- The last resort if a robot's turret overruns at full speed: this piece hits a steel finger on the base and must absorb the blow. It is thrown away afterwards.
- It hangs from a blind socket in the turret's iron, 40 mm H7 and 66 mm deep, with an air hole in its floor. Depths below count from the socket's mouth.
- The finger leans 42° from upright, away from the bar that strikes it, and its tip reaches up to 65 mm below the mouth.
- Fixed iron ears pass at 102 mm.
- Energy about 2.7 kJ from arm and load, at 0.75 m/s.
- The finger and its pin accept a level push of 70 kN.
- Dusty, wiped down, partly in view.
- 300 a year, plus replacements.

The brief limits the force and sets the energy, so the piece should yield steadily. A round bar bending at the socket's mouth does this whichever way the turret turns.

I turn it from S355, which stretches well before it breaks. A hardened bar would pass the blow on or snap. At 40 mm and a flow stress near 440 MPa, the bending moment is 40³/6 × 440 = 4.7 kN m. The finger meets the bar about 83 mm below the mouth. Its sloping face also lifts the bar's edge, 18 mm off the axis, which cuts the lever to 83 − 18 × tan 42° = 67 mm. Without friction the level force would start at 70 kN, all that the finger and its pin accept. But the edge slides down the slope as the bar starts to bend, and friction of 0.15 adds 8.5° to the 42°. The lever is then 83 − 18 × tan 50.5° = 61 mm, and the force starts at 77 kN before it falls. So the bar as drawn misses the limit by 7 kN. Taking 2.7 kJ needs 0.57 rad, or 33°.

Between the socket's mouth and the 36 mm end, the bar must be turned to 37 mm instead of 40, with a rounded step. The bending moment is then 37³/6 × 440 = 3.7 kN m, the force starts at 61 kN, and 2.7 kJ needs 0.73 rad, or 42°. These are estimates: both the force and the bend must be tested.

The bar is 152 mm long: 66 mm in the socket and 86 mm below, which clears the ears by 16 mm. It is 0.06 mm oversize for a press fit, and its last 46 mm are turned to 36 mm. Ends are chamfered 2.5 mm. Nickel plating keeps rust off.

The part in CadQuery (millimetres):

```python
"""Stop dog. It stands along z, which points up; the socket's mouth is at z = 314 and its floor at DOG_ROOT."""

import cadquery as cq

PRESS = 0.02
TURRET_UNDER = 274
DOG_ROOT = 380
DOG_BAR = 40

start = 228
shank_d = 36
bar_d = DOG_BAR + 3 * PRESS
edge = 2.5
step_edge = 0.4 * (bar_d - shank_d) / 2

shank = (
    cq.Workplane("XY", origin=(0, 0, start))
    .circle(shank_d / 2)
    .extrude(TURRET_UNDER - start)
    .faces("<Z")
    .chamfer(edge)
)

bar = (
    cq.Workplane("XY", origin=(0, 0, TURRET_UNDER))
    .circle(bar_d / 2)
    .extrude(DOG_ROOT - TURRET_UNDER)
    .faces("<Z")
    .chamfer(step_edge)
    .faces(">Z")
    .chamfer(edge)
)

result = shank.union(bar)
```
